- Job: takes the bolts that hold a drone's wing down, and hands the lift to two plywood frames.
- Datum: x forward, z 0 at the face on which the wing's mount stands; mm.
- Two M6 bolts come from above at x 110 and −70. Their tips reach z −12.
- Frames, 6 thick, stand at x −162 to −156 and 140 to 146. Both are in place first, so it has to go in lengthwise. Epoxy then bonds it into their square holes, which are 0.1 larger than the bar, and keeps it from sliding.
- A fuel tank's case lies below, its top at z −21, with thin ribs up to z −12.2.
- Load: up to 742 N upward, shared about equally by the bolts.
- Dry bay, with some petrol vapour possible.
- 80 a year.

It is a short beam with two threads, so a sawn length of square 7075-T6 bar does the job, drilled and tapped in a jig and anodised.

The length is 308 mm, flush with the outer faces of both frames. A plain square section slides through both from one end.

Height and width are 12 mm. The M6 threads go right through, two diameters long, so the bolts use their whole length and no nut has to be reached above the tank. The worst section is at the rear bolt: 302 N from the frame × 89 mm = 27 N m. With the thread taken out, 6 mm of width remains and the modulus is 144 mm³, which gives 187 MPa. The alloy yields at about 500 MPa. The underside, at z −12, just clears the ribs on the tank's case.

The part in build123d (millimetres):

```python
"""Wing rail."""

from functools import cache
from build123d import *

RAIL_W = 12
RAIL_H = 12
RAIL_X = (-162, 146)
WING_BOLT_X = (110, -70)


def block(x, y, z, mode=Mode.ADD):
    """A box between two values on each axis."""
    add(Solid.make_box(*(abs(b - a) for a, b in (x, y, z)), Plane((min(x), min(y), min(z)))), mode=mode)


def about(middle, size):
    return middle - size / 2, middle + size / 2


@cache
def make_wing_rail():
    """Takes the wing bolts, and hands the lift to two frames."""
    with BuildPart() as rail:
        block(RAIL_X, about(0, RAIL_W), (-RAIL_H, 0))
        with Locations(*[(x, 0, 0) for x in WING_BOLT_X]):
            Hole(6 / 2)
    return rail.part


result = make_wing_rail()
```
